- Reaches out from under a drone's hull to carry either a mast on top or a rod antenna below. One design must serve both.
- Datum: the mast's axis, at the level of the hull's underside; distances run inboard.
- Hull: M3 inserts at 44 and 59 mm. Its flat underside ends at about 35 mm.
- Mast: 13 mm shoulder resting at the datum level, M10 × 1 stud 9 mm long, thin nut 12 mm across flats and 3 mm high. It is tightened to 2 N m by turning the mast. A lead leaves through the stud.
- Rod antenna: at 28 mm, hanging down, with an M6 × 1 stud 12 mm long and a 10 mm shoulder; 12 g.
- Load: a landing at 150 m/s² makes the 50 g mast unit press down with 8 N.
- Outdoors, −10 to 40 °C.
- 8,000 a year.

This is a short cantilever that must not let an antenna nod, so I want depth at the root and little weight at the tip. A channel open below gives both: 18 mm wide, 25 mm deep at the hull and 9 mm at the tip, with a 3 mm top and side walls that the draft thins from 2.5 mm under the top to 1.7 mm at their deepest edge. It moulds in PA6-GF30 without slides. A diagonal rib inside stiffens the open channel against twisting.

At the tip, a round hole 4.5 mm deep takes the stud, and a hexagonal pocket below it traps the nut. The mast can then be screwed tight with no spanner on the nut, and the lead hangs out freely.

The rod antenna gets a boss 10.4 mm across that ends 13 mm down, 1 mm more than its stud. Its M6 thread is cored small, then drilled and tapped. Every bracket has both seats, so one mould covers both uses.

The part in OpenSCAD (millimetres):

```openscad
// Antenna bracket. A channel under the hull, with a boss for a mast at its tip and one for a rod antenna. Its origin is the mast's foot; x runs outboard and z up.
// BRACKET_START, BRACKET_SCREW_XS, ROD_X and MAST_X are measured from the drone's middle.

$fn = 96;

DRAFT = 1.0;
M3_CLEAR = 3.4;
LUG_T = 3;  // flanges and ears under an M3x8 screw
WALL = 2.5;
BRACKET_START = 91.5;
BRACKET_W = 18;
BRACKET_DEPTH = 25;
BRACKET_TIP_H = 9;
BRACKET_SCREW_XS = [96, 111];
MAST_X = 155;
MAST_THREAD = 10;
MAST_GRIP = 4.5;
MAST_NUT_AF = 12;
ROD_X = 127;
ROD_THREAD = 6;
ROD_BOSS_H = 13;
eps = 0.01;

start = BRACKET_START - MAST_X;
half = BRACKET_W / 2;
rod = [ROD_X - MAST_X, 0];
channel = [[start - 2, half - WALL], [-6.5, half - WALL], [-0.5 - half, 2]];

function unit(v) = v / norm(v);

// A counterclockwise outline from its upper half.
function both_sides(points) = concat(
    [for (p = points) [p.x, -p.y]],
    [for (i = [len(points) - 1 : -1 : 0]) points[i]]
);

// A counterclockwise outline with rounded corners, moved outward by grow.
function rounded(points, radius, grow = 0, steps = 16) =
    let (n = len(points))
    [for (i = [0 : n - 1])
        let (
            p = points[i],
            u = unit(p - points[(i + n - 1) % n]),
            v = unit(points[(i + 1) % n] - p),
            turn = atan2(u.x * v.y - u.y * v.x, u * v),
            r = sign(turn) * radius,
            centre = p - r * [u.y + v.y, -u.x - v.x] / (1 + u * v),
            a = atan2(-u.x, u.y)
        )
        for (k = [0 : steps])
            centre + (r + grow) * [cos(a + turn * k / steps), sin(a + turn * k / steps)]
    ];

// A convex sketch extruded down from top, narrowing toward bottom.
module drafted(top, bottom, angle = DRAFT) {
    hull() {
        translate([0, 0, top - eps])
            linear_extrude(eps) children();
        translate([0, 0, bottom])
            linear_extrude(eps)
                offset(delta = -(top - bottom) * tan(angle)) children();
    }
}

// A rounded outline of any shape, extruded down in the same way.
module drafted_outline(points, radius, top, bottom, angle = DRAFT) {
    lower = rounded(points, radius, -(top - bottom) * tan(angle));
    upper = rounded(points, radius);
    n = len(upper);
    polyhedron(
        points = concat(
            [for (p = lower) [p.x, p.y, bottom]],
            [for (p = upper) [p.x, p.y, top]]
        ),
        faces = concat(
            [[for (i = [0 : n - 1]) i]],
            [[for (i = [n - 1 : -1 : 0]) n + i]],
            [for (i = [0 : n - 1]) [i, n + i, n + (i + 1) % n]],
            [for (i = [0 : n - 1]) [i, n + (i + 1) % n, (i + 1) % n]]
        )
    );
}

module hexagon(across_flats) {
    circle(d = 2 * across_flats / sqrt(3), $fn = 6);
}

// A slot shape from a to b.
module bar(a, b, width) {
    hull()
        for (p = [a, b])
            translate(p) circle(d = width);
}

module holes(d, centres, bottom, top) {
    for (p = centres)
        translate([p.x, p.y, bottom - eps])
            cylinder(d = d, h = top - bottom + 2 * eps);
}

module shell() {
    difference() {
        drafted(0, -BRACKET_DEPTH) {
            union() {
                circle(half);
                translate([start, -half]) square([-start, BRACKET_W]);
            }
        }
        drafted_outline(both_sides(channel), 0.8, -LUG_T, -BRACKET_DEPTH - 1, -DRAFT);
        rotate([90, 0, 0])
            linear_extrude(BRACKET_W + 2, center = true)
                polygon([
                    [start + 14, -BRACKET_DEPTH],
                    [-4, -BRACKET_TIP_H],
                    [half + 1, -BRACKET_TIP_H],
                    [half + 1, -BRACKET_DEPTH - 1],
                    [start + 14, -BRACKET_DEPTH - 1]
                ]);
    }
}

difference() {
    union() {
        shell();
        translate(rod) {
            drafted(-LUG_T + eps, -ROD_BOSS_H)
                circle(d = ROD_THREAD + 4.4);
            drafted(-LUG_T + eps, 0.5 - ROD_BOSS_H)
                square([WALL, BRACKET_W - WALL], center = true);
        }
        drafted(-LUG_T + eps, 0.5 - BRACKET_TIP_H)
            bar([rod.x + 5, half - WALL], [-7, WALL - half], 1.8);  // against twisting
    }
    drafted(eps, -MAST_GRIP - eps, -DRAFT)
        circle(d = MAST_THREAD + 0.3);
    drafted(-MAST_GRIP, -BRACKET_TIP_H - 3, -DRAFT)
        hexagon(MAST_NUT_AF + 0.3);
    holes(ROD_THREAD, [rod], -ROD_BOSS_H, 0);
    holes(M3_CLEAR, [for (x = BRACKET_SCREW_XS) [x - MAST_X, 0]], -LUG_T, 0);
}
```
